A reactor cabinet has a bolted frame, and its left and right sides need six level ties: three under the floor, one at the front foot and two at the back. All six span 1270 between the faces of the side members.

Each side member has a slot on the tie's axis. Its mouth is 8.2 wide, and it opens to 20 behind a lip 4.5 thick. A 6 mm hole through the member lets a hex key reach the tie's end.

Pump feet, door catches and cover sheets are fixed along the ties with M6 screws, from above, in front or behind, at places that differ from tie to tie. A drip tray rests on the floor ties, 20 above their axis.

Worst load: a fitter steps on the middle of the foremost floor tie with 1000 N. A passing sag of 8 does no harm there. Indoors, with occasional water drips. We need 60 a year.

Six ties of one length with fixings in different places call for one bar that takes a nut anywhere. I use anodised 40 x 40 slotted profile in 6063-T6, sawn to 1270. It has a slot on all four sides, so the same piece serves in every position and needs no cross holes.

Each end has an M8 thread 25 deep in the profile's own core. The head of an end screw slides into the side member's slot, and the key tightens it through the 6 mm hole. No brackets take up room in the corners.

The section has a second moment of about 118,000 mm⁴. With the fitter in the middle and the ends free to pivot, the stress is 1000 × 1270 / 4 / 5900 = 54 MPa, well within what 6063-T6 bears. The sag is 1000 × 1270³ / (48 × 70,000 × 118,000) = 5 mm, inside the 8 allowed.

The part in build123d (millimetres):

```python
"""Cross rail."""

from build123d import *

X = Vector(1, 0, 0)
Z = Vector(0, 0, 1)
CUT = Mode.SUBTRACT
PITCH = {3: 0.5, 4: 0.7, 5: 0.8, 6: 1, 8: 1.25, 10: 1.5, 12: 1.75}
BAR = 40  # slot 8 profile
LIP, SLOT_DEEP, CORE, END_THREAD_L = 4.5, 12.25, 6.8, 25
WIDTH, HEIGHT, FLOOR_GAP = 1350, 2530, 100
FRONT = -440
BACK = 1060
SIDE = WIDTH / 2
INSIDE = SIDE - BAR
SIDE_LENGTH = BACK - FRONT - 2 * BAR
DECK_TOP = 1322
DECK_T = 20
BEAM_TOP = DECK_TOP - DECK_T
PROFILES = {"Post": (HEIGHT - BAR - FLOOR_GAP, 1), "Side post": (HEIGHT - BAR - BEAM_TOP, 1), "Top rail": (WIDTH, 1), "Roof beam": (WIDTH, 2), "Cross rail": (2 * INSIDE, 1),
            "Deck beam": (2 * INSIDE, 2), "Sill": (SIDE_LENGTH, 2), "Side beam": (SIDE_LENGTH, 2), "Roof rail": (SIDE_LENGTH, 1)}  # length, cells of 40


def at(point, up=Z, along=None):
    """A place with its z toward up and its x toward along."""
    up = Vector(up).normalized()
    along = Vector(along) if along is not None else X if abs(up.Z) > 0.999 else Z.cross(up)
    return Plane(origin=point, x_dir=along, z_dir=up).location


def rods(d, starts, way, length, mode=Mode.ADD):
    with Locations(*[at(p, way) for p in starts]):
        Cylinder(d / 2, length, align=(Align.CENTER, Align.CENTER, Align.MIN), mode=mode)


def drill(d, mouths, way, depth):
    rods(d, mouths, way, depth, CUT)


def tap(d, mouths, way, depth, pitch=None):
    """Blind threads: the core drill goes three pitches further."""
    pitch = pitch or PITCH[d]
    drill(d, mouths, way, depth)
    drill(round(d - pitch, 1), mouths, way, depth + 3 * pitch)


def profile(length, cells=1, tapped=(8, 8)):
    """A slotted 40 x 40 or 40 x 80 bar along z from 0, its long side along y, its cores tapped at the ends."""
    cores = [(0, BAR * (k - (cells - 1) / 2)) for k in range(cells)]
    half = [(BAR / 2 + 1, 4.1), (BAR / 2 - LIP, 4.1), (BAR / 2 - LIP, 10), (12.5, 10), (BAR / 2 - SLOT_DEEP, 5.25)]
    with BuildSketch(mode=Mode.PRIVATE) as section:
        RectangleRounded(BAR, BAR * cells, 3)
        with Locations(*[Pos(*c) * Rot(0, 0, a) for c in cores for a in (0, 180)], Pos(*cores[0]) * Rot(0, 0, -90), Pos(*cores[-1]) * Rot(0, 0, 90)):
            Polygon(*half, *[(u, -v) for u, v in half[::-1]], align=None, mode=CUT)
        with Locations(*cores):
            Circle(CORE / 2, mode=CUT)
        with GridLocations(BAR - 10, BAR * cells - 10, 2, 2):
            Circle(2.75, mode=CUT)
        if cells == 2:
            Polygon((17, -7.5), (17, 7.5), (11, 7.5), (5.5, 13), (-5.5, 13), (-11, 7.5), (-17, 7.5), (-17, -7.5), (-11, -7.5), (-5.5, -13), (5.5, -13), (11, -7.5), align=None, mode=CUT)
    extrude(section.sketch, amount=length)
    for d, z, way in zip(tapped, (0, length), (Z, -Z)):
        tap(d, [(*c, z) for c in cores], way, END_THREAD_L)


def make_rail(length, cells=1, tapped=(8, 8)):
    with BuildPart() as rail:
        profile(length, cells, tapped)
    return rail.part


result = make_rail(*PROFILES['Cross rail'])
```
